Two identical steam pumps stand on a model locomotive's front running board, one on each side of the boiler. One shape must serve both sides.

What it has to fit, measured from the centre of its mounting hole on the board's top:
- The board is 1 mm thick, with a 0.9 mm hole that has a flat toward the rear, 0.315 mm from its centre. Nothing may stay proud underneath.
- The boiler's side is 1.4 mm inboard at a height of 6.1 mm.
- The side tank's front is 6.3 mm to the rear.

It should show a ribbed steam cylinder, a second cylinder behind it and a pipe down to the board, in the same painted black as the body, which is ABS. It carries no load but handling. Yearly need: 20,000.

The pump is ABS like the body, so it can be cemented to the board and painted to match. Both cylinders and the pipe lie on one centre plane. A simple mould parts there, and the piece has no left or right hand.

The main cylinder is 7 mm tall and at most 2.1 mm across. At boiler height its radius is 1 mm, which leaves 0.4 mm to the boiler. The second cylinder stands 1.5 mm behind it, joined by a web 0.9 mm thick that stiffens the pair and helps it fill. The pipe is 0.5 mm thick and turns down to the board 3.3 mm behind the hole, well short of the tank.

A 0.82 mm peg with a flat keeps the pump from facing the wrong way. In its hole it can still turn about 15° each way, so the pump is set straight by eye before the cement hardens. The peg is 0.9 mm long in the 1 mm board. The mould's gate is on its end, and what is left of that is pared flush after cementing.

The model, in CadQuery:

```python
"""Pump."""

import cadquery as cq

WALL = 0.9
FITTING_PEG = 0.9


def turned(profile, at=(0, 0, 0)):
    """A revolved profile of (radius, height) about an upright axis through a point."""
    return cq.Workplane("XZ", origin=at).polyline(profile).close().revolve(360, (0, 0, 0), (0, 1, 0))


def flatted(x, y, z, d):
    """An upright pin with a flat toward the rear."""
    height = z[1] - z[0]
    pin = cq.Workplane("XY", origin=(x, y, z[0])).circle(d / 2).extrude(height)
    flat = cq.Workplane("XY", origin=(x + 0.85 * d, y, z[0])).rect(d, d).extrude(height)
    return pin.cut(flat)


def fitting_peg(x=0, length=WALL):
    """Its flat faces the rear. What is left of the gate on its end is pared flush under the running board once cemented."""
    return flatted(x, 0, (-length, 0.1), FITTING_PEG - 0.08)


ribs = [p for z in (3.3, 3.9, 4.5, 5.1) for p in ((0.72, z - 0.18), (0.9, z), (0.72, z + 0.18))]
pump = turned([(0, 0), (1, 0), (1, 0.5), (0.8, 0.6), (0.8, 1.6), (1.05, 1.7), (1.05, 2.1), (0.6, 2.2), (0.6, 2.9), *ribs, (0.75, 5.5), (1, 5.6), (1, 6), (0.45, 6.1), (0.45, 6.9), (0, 7)])
pump = pump.union(
    turned([(0, 0.2), (0.75, 0.2), (0.75, 2), (0.5, 2.1), (0.5, 2.6), (0.7, 2.7), (0.62, 3.1), (0.62, 5.9), (0.3, 6.2), (0.3, 6.6), (0, 6.6)], (1.5, 0, 0))
)
pump = pump.union(cq.Workplane("XY", origin=(0.75, 0, 0.3)).rect(1.5, 0.9).extrude(5.5))

# A round pipe, bent down at a radius of 0.6
path = (
    cq.Workplane("XZ")
    .moveTo(1.5, 1.4)
    .lineTo(2.7, 1.4)
    .tangentArcPoint((3.3, 0.8), relative=False)
    .lineTo(3.3, 0.05)
)
pump = pump.union(cq.Workplane("YZ", origin=(1.5, 0, 1.4)).circle(0.25).sweep(path))
pump = pump.union(fitting_peg())

result = pump
```
